As the hollow shaft of a stepper linear actuator, this part joins rotor, nut, bearings and encoder while a 5.54 mm lead screw slides through it. From the rotor's middle (z = 0, front positive), it carries 16 mm of rotor sheets and magnet with 12 mm bores and 4 mm locating tabs; two 9 mm bore bearings, 6 mm wide, with their inner faces at z = ±8.5; a plastic nut 7.8 mm across and 15 mm long in the middle; and an encoder hub of 8 mm bore that stops on the rear end at z = -30.2. The nut passes 222 N along the axis both ways and about 152 N mm of torque, the screw needs a store of grease, the rotor runs with a 0.06 mm air gap, and 20,000 are needed a year.

Everything here is round and must run true, so it is turned, from C360 brass. Brass cuts cleanly and is non-magnetic, so it doesn't short-circuit the magnet's field between the rotor halves.

The 6.3 mm bore clears the screw by 0.38 mm a side. A 12 mm seat carries the rotor against a 13.2 mm collar, and the steps at z = ±8.5 take the bearings' thrust. The journals are 9.009 mm for a press fit; the tail is 7.98 mm so that the hub slides on.

The nut sits in a 7.8 mm chamber. Three 3 mm cross holes let its plastic through both walls, six keys in all: 222 N over 42 mm² is about 5 MPa of shear. They are milled in one set-up with the 4 mm keyway, whose floor leaves 1.2 mm over the chamber.

A pocket 7 mm across and 2 mm long in front of the nut stores grease. The tail's wall is only 0.84 mm, so the hub's fastening has to be gentle.

The part in OpenSCAD (millimetres):

```openscad
// Rotor sleeve.

$fn = 96;

FRONT_L = 8;
REAR_L = 9;
LEAD_IN = 0.3;
SHEET = 0.5;
STATOR_SHEETS = 32;
ROTOR_SHEETS = 13;  // in each half
MAGNET_T = 3;
SEAT_D = 12;
KEY_W = 4;  // keyway for the sheets' tabs
KEY_FLOOR = 5.1;  // its floor from the axis
COLLAR_D = 13.2;
COLLAR_T = 0.5;
JOURNAL_D = 9.009;  // m5, since the shaft is hollow
ENCODER_SEAT_D = 7.98;
SLEEVE_BORE = 6.3;  // 0.38 clear of the screw, which the nut lets tilt by 0.21 at the tail
SLEEVE_NOSE = 0.2;  // past the front bearing
SLEEVE_TAIL = 13.2;  // past the rear face
NUT_D = 7.8;
NUT_L = 15;
PEG_D = 3;  // cross holes that the nut's plastic fills
PEG_PITCH = 4.8;
PEGS = 3;
GREASE_D = 7;  // a pocket in front of the nut
GREASE_W = 2;
GREASE_Z = 10;
BEARING_W = 6;
STACK_L = STATOR_SHEETS * SHEET;
BODY_L = FRONT_L + STACK_L + REAR_L;
MIDDLE = -FRONT_L - STACK_L / 2;
ROTOR_L = 2 * ROTOR_SHEETS * SHEET + MAGNET_T;
BEARING_SPAN = ROTOR_L + 2 * COLLAR_T;  // between the inner rings
SLEEVE_FRONT = BEARING_SPAN / 2 + BEARING_W + SLEEVE_NOSE;
SLEEVE_REAR = -(BODY_L + MIDDLE + SLEEVE_TAIL);
PEG_ZS = [for (k = [0 : PEGS - 1]) PEG_PITCH * (k - (PEGS - 1) / 2)];
eps = 0.01;

module keyway(width, floor) {
    translate([-width / 2, floor])
        square([width, COLLAR_D]);
}

module pegs() {
    for (z = PEG_ZS)
        translate([0, 0, z])
            rotate([90, 0, 0])
                cylinder(d = PEG_D, h = 2 * SEAT_D, center = true);
}

// (radius, z) from the front end to the rear
function sleeve_outline() =
    let (
        journal = JOURNAL_D / 2,
        seat = SEAT_D / 2,
        half = BEARING_SPAN / 2,
        collar = ROTOR_L / 2,
        tail = ENCODER_SEAT_D / 2,
        journal_end = -half - BEARING_W - SLEEVE_NOSE
    )
    [
        [journal - LEAD_IN, SLEEVE_FRONT],
        [journal, SLEEVE_FRONT - LEAD_IN],
        [journal, half],
        [COLLAR_D / 2, half],
        [COLLAR_D / 2, collar],
        [seat, collar],
        [seat, LEAD_IN - half],
        [seat - LEAD_IN, -half],
        [journal, -half],
        [journal, journal_end],
        [tail, journal_end - (journal - tail)],
        [tail, SLEEVE_REAR + LEAD_IN],
        [tail - LEAD_IN, SLEEVE_REAR]
    ];

// Hollow shaft with two journals and the encoder's 8 mm seat
module sleeve() {
    bore = SLEEVE_BORE / 2;
    difference() {
        rotate_extrude()
            polygon(concat(sleeve_outline(), [
                [bore, SLEEVE_REAR],
                [bore, SLEEVE_FRONT - LEAD_IN],
                [bore + LEAD_IN, SLEEVE_FRONT]
            ]));
        // Chamber for the nut, and the cross holes through which it is moulded and by which it is keyed
        cylinder(d = NUT_D, h = NUT_L, center = true);
        pegs();
        translate([0, 0, GREASE_Z])
            cylinder(d = GREASE_D, h = GREASE_W);
        linear_extrude(BEARING_SPAN + 2 * eps, center = true)
            keyway(KEY_W, KEY_FLOOR);
    }
}

sleeve();
```
